Twelve a year are needed of the piece that joins a cage of water probes to the underside of a buoy's hull, always under water.

- Hull: flat underside out to radius 104 mm, on the same axis.
- Eight M5 threads in the hull at radius 92 mm, 12° to each side of the four quarter points. The screws have washers 10 mm across.
- Four upright stainless rods, 8 mm thick, at radius 92 mm on the quarter points. They are welded to this piece and stand 3 mm above it into pilot holes of the hull.
- The face toward the hull must stay flat.
- Keep a radius of 75 mm free for plugs and hands.
- Load: about 28 N hanging, and about 5 N m when the buoy lies on its side.

Permanent immersion and welding to stainless rods settle the material: 316. The piece is flat, so it is laser cut from 3 mm plate, thick enough for an all-round weld on an 8 mm rod. The welds go on the underside, which leaves the upper face flat against the hull.

The loads are light. 5 N m spread over eight screws on a 184 mm circle pulls the worst one with 4 × 5,000/(8 × 184), about 14 N. The screws therefore sit where the rods are, 19 mm to each side, and the ring between the groups only has to keep them in place. It is 18 mm wide at the rods, from radius 83 to 101 mm, and narrows to 8 mm between them, with 4 mm corner radii.

The rod holes are 8.4 mm, so the rods slide through to stand proud as pilots. The screw holes are 5.5 mm.

The model, in CadQuery:

```python
"""Cage ring. Wide at each rod and its two screws, and narrow between them."""

import math

import cadquery as cq

CLEAR = {3: 3.4, 4: 4.5, 5: 5.5, 12: 12.4, 16: 16.4}
ROD_AT = 92
ROD_HOLE = 8.4
CAGE_RING_W = 18
CAGE_WAIST = 8
WAIST_ARC = 54
CAGE_T = 3
CAGE_SCREW_ARC = 12
HOLDER_BLEND = 4
PROBE_AT = 55


def around(radius, angles):
    """Points on a circle."""
    return [
        (radius * math.cos(math.radians(a)), radius * math.sin(math.radians(a)))
        for a in angles
    ]


def sector(inner, outer, start, end):
    """A part of a ring between two angles."""
    angles = [start, (start + end) / 2, end]
    a = around(inner, angles)
    b = around(outer, angles)
    return (
        cq.Workplane("XY")
        .moveTo(*a[0])
        .lineTo(*b[0])
        .threePointArc(b[1], b[2])
        .lineTo(*a[2])
        .threePointArc(a[1], a[0])
        .close()
    )


QUARTERS, DIAGONALS = [0, 90, 180, 270], [45, 135, 225, 315]
CAGE_SCREW_ANGLES = [a + side * CAGE_SCREW_ARC for a in QUARTERS for side in (-1, 1)]


def rod_ring(width, thickness, screw_hole):
    """A flat ring with holes for the four rods, and one to each side of them."""
    return (
        cq.Workplane("XY")
        .circle(ROD_AT + width / 2)
        .circle(ROD_AT - width / 2)
        .extrude(thickness)
        .faces(">Z")
        .workplane(origin=(0, 0, 0))
        .pushPoints(around(ROD_AT, QUARTERS))
        .hole(ROD_HOLE)
        .pushPoints(around(ROD_AT, CAGE_SCREW_ANGLES))
        .hole(screw_hole)
    )


ring = rod_ring(CAGE_RING_W, CAGE_T, CLEAR[5])
for a in DIAGONALS:
    waist = (
        sector(PROBE_AT, ROD_AT + CAGE_RING_W / 2 - CAGE_WAIST, a - WAIST_ARC / 2, a + WAIST_ARC / 2)
        .extrude(CAGE_T)
        .edges("|Z")
        .fillet(HOLDER_BLEND)
    )
    ring = ring.cut(waist)

result = ring
```
